- Pressure housing of a valve actuator: guides two opposed pistons and the upright shaft that they turn.
- Datum: where the piston axis (x) crosses the shaft axis (z).
- Pistons: 219.8 mm guide rings for a 220 bore, sliding to x = ±196. Their seals, 221.6 unsqueezed, enter from the ends.
- Caps: 222.8 spigots, faces at x = ±228, held by a 3.175 wire round x = ±213.5, fed in from outside. This wire is the key; an M10 head, 18 across, closes each entry on a 10 × 2 O-ring.
- Shaft: enters from below with 111.6 teeth; bush 76.1 × 16 under z = 120, sealed 60 journal above; lower guide 119.8 at z = −117.5.
- Valve face z = −138: four 3/4-10 UNC, 30 deep, on a 165 circle. A split location ring snaps in at its middle: 130 spigot outside, 123.8 with a 125.2 barb inside, 4.5 high.
- Top z = 131: M5 at 130 × 30, and four 5/8-11 UNC, 20 deep, on a 165 circle.
- Front of the foot: nameplate on two 3 mm pins, 54 apart.
- Rear: NAMUR ports 24 apart, one to the middle, one to both ends, the spring chambers, at x = ±205.5. Pressed 17.5 balls plug the drilled ends of the passage between.
- 8 bar, outdoors, −20 to 80 °C; 500 a year.

The housing needs a cross of bores and its own air passages, so it is an A356 sand casting round a cross-shaped core, then bored and honed.

- The barrel is 240 outside. At 8 bar its 10 mm wall sees only 0.8 × 110 / 10 = 8.8 MPa.
- The bore is honed to x = ±196.5, just past the guide rings. Beyond a 5 mm ramp it opens to 223, so the 221.6 seals pass the wire groove and air holes untouched.
- The lower shaft seat is 120, which lets the 111.6 teeth through. The upper seat is 76, stepping to 60.8.
- Six-sided bosses carry the valve and top faces. The valve screw holes have flat bottoms, which leaves 5.4 mm to the bore.
- A rear rib holds a 16.5 gallery, wide enough for a twist drill to reach the middle from each end. Slanted 6 mm holes join it to both end chambers.
- Each wire enters through a straight 5 mm drilling that touches its groove.

The part in CadQuery (millimetres):

```python
"""Body."""

import math
import cadquery as cq

DRILL_POINT = 118
EDGE = 0.5  # edge break on machined pieces
BORE_D = 220
BARREL_D = 240
BODY_HALF = 228
BORE_HALF = 196.5  # the honed length, each way
MOUTH_D = 223  # the ends are wider than a piston's O-ring, which so passes key groove, key entry and vent untouched
MOUTH_RAMP = 5  # length of the 17 degree ramp that then squeezes it into the bore
MOUTH_LEAD = (3, 1)  # length and rise of the lead-in for the cap's O-ring
TOP_Z = 131
FOOT_Z = -138
PAD_HALF_X, PAD_HALF_FLAT, PAD_HALF_Y = 96, 81, 81  # six-sided outline of the top pad and the foot
PAD_CORNER = 18
TOP_SLOPE, FOOT_SLOPE, SIDE_SLOPE = 15, 17, 4
BOSS_ROOT = 50  # height above and below the axis where the bosses start, inside the barrel
BOSS_BLEND = 7
PANEL_W, PANEL_H, PANEL_Z, PANEL_RISE, PANEL_CORNER, PANEL_SLOPE = 218, 48, -11, 3, 18, 20
KEEL_W, KEEL_RISE, KEEL_ROUND = 14, 4, 2  # a low rib under the barrel, from the foot to each end
GALLERY_R, GALLERY_ANGLE = 128, 10
GALLERY_Y = GALLERY_R * math.cos(math.radians(GALLERY_ANGLE))
GALLERY_Z = GALLERY_R * math.sin(math.radians(GALLERY_ANGLE))
GALLERY_D = 16.5  # wide enough for a twist drill to reach the middle
RIB_R, RIB_DRAFT, RIB_BLEND = 15, 3, 6
BALL_SEAT_D = 17.44
BALL_SEAT_DEPTH = 16
VENT_D, VENT_X, VENT_ANGLE = 6, 205.5, 75  # from the gallery to each spring chamber
PORT_PITCH, PORT_SCREW_ROWS = 24, 32
PORT_Y, PORT_Z = 156, GALLERY_Z + PORT_PITCH / 2
PORT_PAD_W, PORT_PAD_H, PORT_PAD_CORNER, PORT_PAD_DRAFT, PORT_PAD_BLEND = 48, 58, 8, 3, 4
SUPPLY, BREATHER = (0, -PORT_PITCH / 2), (0, PORT_PITCH / 2)  # on the pad, whose y points down
PORT_SCREWS = [(-PORT_SCREW_ROWS / 2, SUPPLY[1]), (-PORT_SCREW_ROWS / 2, 0), (PORT_SCREW_ROWS / 2, 0), (PORT_SCREW_ROWS / 2, BREATHER[1])]
PASSAGE_D = 7
PASSAGES = [(SUPPLY, 64), (BREATHER, PORT_Y - GALLERY_Y)]  # each port, and how deep it is drilled
FOOT_THREAD = (19.05, 2.54, 16.5, 30, 34)  # 3/4-10 UNC, as deep as ISO 5211 F16 asks; a flat bottom leaves 5.4 to the bore
TOP_THREAD = (15.875, 25.4 / 11, 13.5, 20, 25)  # 5/8-11 UNC
M5_THREAD = (5, 0.8, 4.2, 10, 13)
PORT_SCREW_THREAD = (5, 0.8, 4.2, 8, 11)
PORT_THREAD = (13.7, 25.4 / 18, 11.4, 11, 14)  # 1/4 NPT without its taper
KEY_THREAD = (10, 1.5, 8.5, 26, 29)
FLAT_BOTTOMED = [FOOT_THREAD]
FLANGE_PCD = 165  # ISO 5211 F16
ACCESSORY_HOLES = (130, 30)  # VDI/VDE 3845
KEY_X = 213.5
KEY_GROOVE_D, KEY_GROOVE_EDGE = 3.4, 0.2  # half-round seats in body and cap make one round channel
KEY_ANGLE = 22  # where the entry touches the groove, above the rear horizontal
KEY_SEAT = 72  # from there to the face that the head bears on
KEY_ENTRY_D, KEY_SPOT_D = 5, 20
KEY_BOSS_R, KEY_BOSS_STOCK = 12, 2
KEY_RING_SEAT = (15.5, 1.5)
LOWER_BORE_D, UPPER_BORE_D = 120, 60.8
BUSH_D = 76
BUSH_SEAT_Z = 120
SEAT_LEAD = 1  # chamfer at the mouths of the seats
COUNTERBORE_D, COUNTERBORE_DEPTH, UNDERCUT = 124, 5, 2  # the ring snaps into a 45 degree undercut
NAMEPLATE_UP = 56  # its middle, up the foot's front from the valve face
RIVET_PITCH = 54
RIVET_D = 3
RIVET_HOLE_DEPTH = 7


def tan(degrees):
    return math.tan(math.radians(degrees))


def toward(degrees):
    """The unit vector across the bore that rises so far above the rear horizontal."""
    return cq.Vector(0, math.cos(math.radians(degrees)), math.sin(math.radians(degrees)))


def point_length(d):
    return d / 2 / tan(DRILL_POINT / 2)


def drilled_hole(d, depth):
    """The room of a drilled hole, from the origin down."""
    outline = [(0, 0), (0, -depth - point_length(d)), (d / 2, -depth), (d / 2, 0)]
    return cq.Workplane("XZ").polyline(outline).close().revolve(360, (0, 0), (0, 1)).val()


def tapped_hole(thread):
    """The room of a blind tapped hole, from the origin down."""
    d, _, core, thread_depth, depth = thread
    tip = 0 if thread in FLAT_BOTTOMED else point_length(core)
    outline = [(0, 0), (0, -depth - tip), (core / 2, -depth), (core / 2, -thread_depth), (d / 2, -thread_depth), (d / 2, 0)]
    return cq.Workplane("XZ").polyline(outline).close().revolve(360, (0, 0), (0, 1)).val()


def holes_at(plane, points, hole):
    """The same hole at each of these points on a plane."""
    return cq.Workplane(plane).pushPoints(points).eachpoint(lambda loc: hole.moved(loc), True)


def pad_outline(rise, slope):
    """The six-sided section of a boss, so far from its pad."""
    x, flat, y = PAD_HALF_X + rise * tan(SIDE_SLOPE), PAD_HALF_FLAT, PAD_HALF_Y + rise * tan(slope)
    flat += rise * tan(SIDE_SLOPE) - (y - PAD_HALF_Y) * (PAD_HALF_X - PAD_HALF_FLAT) / PAD_HALF_Y
    points = [(x, 0), (flat, y), (-flat, y), (-x, 0), (-flat, -y), (flat, -y)]
    outline = cq.Wire.makePolygon([cq.Vector(px, py, 0) for px, py in points], close=True)
    return outline.fillet2D(PAD_CORNER, outline.Vertices())


def rounded_rectangle(width, height, corner):
    return cq.Sketch().rect(width, height).vertices().fillet(corner)


KEY_WAY = toward(KEY_ANGLE - 90)  # out of the key's entry
KEY_TOUCH = toward(KEY_ANGLE) * (MOUTH_D / 2)
KEY_SEATS = [cq.Plane(KEY_TOUCH + KEY_WAY * KEY_SEAT + cq.Vector(x, 0, 0), (1, 0, 0), KEY_WAY) for x in (KEY_X, -KEY_X)]
FOOT_FRONT = cq.Plane((0, -PAD_HALF_Y, FOOT_Z), (1, 0, 0), toward(180 + FOOT_SLOPE))
PORT_FACE = cq.Plane((0, PORT_Y, PORT_Z), (1, 0, 0), (0, 1, 0))
VENTS = [
    (toward(GALLERY_ANGLE) * (MOUTH_D / 2 - VENT_D) + cq.Vector(side * (VENT_X + VENT_D / tan(VENT_ANGLE)), 0, 0),
     (toward(GALLERY_ANGLE) * tan(VENT_ANGLE) - cq.Vector(side, 0, 0)).normalized(),
     (GALLERY_R - MOUTH_D / 2 + VENT_D) / math.sin(math.radians(VENT_ANGLE)))
    for side in (1, -1)
]


def body_skin():
    """The body's outside as it is cast."""
    end = (-BODY_HALF, 0, 0)
    # the barrel's seam lies under the rib
    barrel = cq.Workplane(cq.Plane(end, toward(GALLERY_ANGLE), (1, 0, 0))).circle(BARREL_D / 2).extrude(2 * BODY_HALF)
    nose_y = GALLERY_Y + RIB_R * math.sin(math.radians(RIB_DRAFT))
    nose_half = RIB_R * math.cos(math.radians(RIB_DRAFT))
    root_y, root_half = nose_y - 2 * RIB_R, nose_half + 2 * RIB_R * tan(RIB_DRAFT)
    rib = (
        cq.Workplane("YZ", origin=end)
        .moveTo(root_y, GALLERY_Z - root_half)
        .lineTo(nose_y, GALLERY_Z - nose_half)
        .threePointArc((GALLERY_Y + RIB_R, GALLERY_Z), (nose_y, GALLERY_Z + nose_half))
        .lineTo(root_y, GALLERY_Z + root_half)
        .close()
        .extrude(2 * BODY_HALF)
    )
    skin = (
        barrel.union(rib)
        .edges("|X")
        .filter(lambda e: abs(math.hypot(e.Center().y, e.Center().z) - BARREL_D / 2) < 0.01)
        .fillet(RIB_BLEND)
    )

    for pad_z, slope in ((TOP_Z, TOP_SLOPE), (FOOT_Z, FOOT_SLOPE)):
        side = math.copysign(1, pad_z)
        sections = [pad_outline(rise, slope).moved(cq.Location(cq.Vector(0, 0, pad_z - side * rise)))
                    for rise in (0, abs(pad_z) - BOSS_ROOT)]
        boss = cq.Solid.makeLoft(sections, True)
        joint = cq.selectors.BoxSelector(
            (-PAD_HALF_X - 10, -BARREL_D / 2, side * BOSS_ROOT),
            (PAD_HALF_X + 10, BARREL_D / 2, side * (BARREL_D / 2 + 1)),
            boundingbox=True,
        )
        skin = skin.union(cq.Workplane(obj=boss)).edges(joint).fillet(BOSS_BLEND)

    keel_z = -BARREL_D / 2 - KEEL_RISE
    keel = (
        cq.Workplane("YZ", origin=(-BODY_HALF, 0, keel_z))
        .polyline([(0, 0), *[(side * (KEEL_W / 2 + up * tan(2 * RIB_DRAFT)), up + KEEL_W / 2 * tan(RIB_DRAFT))
                             for side, up in ((1, 0), (1, 2 * KEEL_RISE), (-1, 2 * KEEL_RISE), (-1, 0))]])
        .close()
        .extrude(2 * BODY_HALF)
        .edges("|X").edges(">>Z[1]")
        .fillet(KEEL_ROUND)
    )
    skin = skin.union(keel)

    root = PORT_Y - BORE_D / 2 + 2 * RIB_R
    spread = root * tan(PORT_PAD_DRAFT)
    port_pad = (
        cq.Workplane(PORT_FACE)
        .workplane(offset=-root)
        .placeSketch(rounded_rectangle(PORT_PAD_W + 2 * spread, PORT_PAD_H + 2 * spread, PORT_PAD_CORNER + spread))
        .extrude(root, taper=PORT_PAD_DRAFT)
    )
    joint = cq.selectors.BoxSelector(
        (-PORT_PAD_W / 2 - 6, BORE_D / 2 - 20, PORT_Z - PORT_PAD_H / 2 - 6),
        (PORT_PAD_W / 2 + 6, PORT_Y - 6, PORT_Z + PORT_PAD_H / 2 + 6),
        boundingbox=True,
    )
    skin = skin.union(port_pad).edges(joint).fillet(PORT_PAD_BLEND)

    wide = KEY_BOSS_R + 2 * KEY_BOSS_R * tan(RIB_DRAFT)
    for seat in KEY_SEATS:
        key_boss = (
            cq.Workplane(seat)
            .workplane(offset=KEY_BOSS_STOCK)
            .moveTo(-KEY_BOSS_R, 0)
            .threePointArc((0, -KEY_BOSS_R), (KEY_BOSS_R, 0))
            .lineTo(wide, 2 * KEY_BOSS_R)
            .lineTo(-wide, 2 * KEY_BOSS_R)
            .close()
            .extrude(-KEY_SEAT * 2 / 3)
        )
        skin = skin.union(key_boss)

    panel = (
        cq.Workplane("XZ", origin=(0, -BORE_D / 2, PANEL_Z))
        .placeSketch(rounded_rectangle(PANEL_W + 6, PANEL_H + 6, PANEL_CORNER + 3))
        .extrude(BARREL_D / 2 + 2 * PANEL_RISE - BORE_D / 2, taper=PANEL_SLOPE)
        .intersect(cq.Workplane("YZ", origin=end).circle(BARREL_D / 2 + PANEL_RISE).extrude(2 * BODY_HALF))
        .faces("%CYLINDER").edges()
        .fillet(PANEL_RISE * 2 / 3)
    )
    return skin.union(panel)


FLANGE_HOLES = [(FLANGE_PCD / 2 * math.cos(a), FLANGE_PCD / 2 * math.sin(a)) for a in (math.radians(45 + 90 * k) for k in range(4))]
ACCESSORY_POINTS = [(i * ACCESSORY_HOLES[0] / 2, j * ACCESSORY_HOLES[1] / 2) for i, j in ((1, 1), (-1, 1), (-1, -1), (1, -1))]

body = body_skin()

# one end of the bore, outward: ramp, mouth and lead-in
mouth = MOUTH_D / 2
groove = KEY_GROOVE_D / 2
groove_lip = groove + KEY_GROOVE_EDGE
lip_depth = (groove_lip - math.sqrt(2 * groove**2 - groove_lip**2)) / 2  # where the 45 degree edge break meets the round
bore = (
    cq.Workplane("XZ")
    .lineTo(0, BORE_D / 2)
    .lineTo(BORE_HALF, BORE_D / 2)
    .lineTo(BORE_HALF + MOUTH_RAMP, mouth)
    .lineTo(KEY_X - groove_lip, mouth)  # key grooves, with their lips broken
    .lineTo(KEY_X - groove_lip + lip_depth, mouth + lip_depth)
    .threePointArc((KEY_X, mouth + groove), (KEY_X + groove_lip - lip_depth, mouth + lip_depth))
    .lineTo(KEY_X + groove_lip, mouth)
    .lineTo(BODY_HALF - MOUTH_LEAD[0], mouth)
    .lineTo(BODY_HALF, mouth + MOUTH_LEAD[1])
    .lineTo(BODY_HALF, 0)
    .close()
    .revolve(360, (0, 0), (1, 0))
    .mirror("YZ", union=True)
)
body = body.cut(bore)

# the pinion's two seats
low, up, bush = LOWER_BORE_D / 2, UPPER_BORE_D / 2, BUSH_D / 2
lip, floor = COUNTERBORE_D / 2, FOOT_Z + COUNTERBORE_DEPTH
seats = (
    cq.Workplane("XZ")
    .polyline([(0, FOOT_Z), (lip + SEAT_LEAD, FOOT_Z), (lip, FOOT_Z + SEAT_LEAD), (lip, floor - UNDERCUT), (lip + UNDERCUT, floor),
               (low + SEAT_LEAD, floor), (low, floor + SEAT_LEAD), (low, 0), (bush, 0), (bush, BUSH_SEAT_Z),
               (up + SEAT_LEAD, BUSH_SEAT_Z), (up, BUSH_SEAT_Z + SEAT_LEAD), (up, TOP_Z - EDGE), (up + EDGE, TOP_Z), (0, TOP_Z)])
    .close()
    .revolve(360, (0, 0), (0, 1))
)
body = body.cut(seats)

valve_face = cq.Plane((0, 0, FOOT_Z), (1, 0, 0), (0, 0, -1))
top_pad = cq.Plane((0, 0, TOP_Z), (1, 0, 0), (0, 0, 1))
for face, points, thread in ((valve_face, FLANGE_HOLES, FOOT_THREAD), (top_pad, FLANGE_HOLES, TOP_THREAD), (top_pad, ACCESSORY_POINTS, M5_THREAD),
                             (PORT_FACE, [SUPPLY, BREATHER], PORT_THREAD), (PORT_FACE, PORT_SCREWS, PORT_SCREW_THREAD)):
    body = body.cut(holes_at(face, points, tapped_hole(thread)))

body = body.cut(cq.Workplane("YZ", origin=(-BODY_HALF, GALLERY_Y, GALLERY_Z)).circle(GALLERY_D / 2).extrude(2 * BODY_HALF))
for x in (BODY_HALF, -BODY_HALF):
    ball_seat = (
        cq.Workplane("YZ", origin=(x - BALL_SEAT_DEPTH, GALLERY_Y, GALLERY_Z))
        .circle(BALL_SEAT_D / 2)
        .extrude(2 * BALL_SEAT_DEPTH)
    )
    body = body.cut(ball_seat)
for start, way, depth in VENTS:
    vent = cq.Plane(start, toward(GALLERY_ANGLE + 90), way * -1)
    body = body.cut(holes_at(vent, [(0, 0)], drilled_hole(VENT_D, depth)))
for port, depth in PASSAGES:
    body = body.cut(holes_at(PORT_FACE, [port], drilled_hole(PASSAGE_D, depth)))

key_thread, key_entry = tapped_hole(KEY_THREAD), drilled_hole(KEY_ENTRY_D, KEY_SEAT - KEY_ENTRY_D)
for seat in KEY_SEATS:
    body = (
        body.cut(cq.Workplane(seat).circle(KEY_SPOT_D / 2).extrude(KEY_SPOT_D))
        .cut(cq.Workplane(seat).circle(KEY_RING_SEAT[0] / 2).extrude(-KEY_RING_SEAT[1]))
        .cut(holes_at(seat, [(0, 0)], key_thread))
        .cut(holes_at(seat, [(0, 0)], key_entry))
    )

rivet_points = [(-RIVET_PITCH / 2, NAMEPLATE_UP), (RIVET_PITCH / 2, NAMEPLATE_UP)]
body = body.cut(holes_at(FOOT_FRONT, rivet_points, drilled_hole(RIVET_D, RIVET_HOLE_DEPTH)))

result = body
```
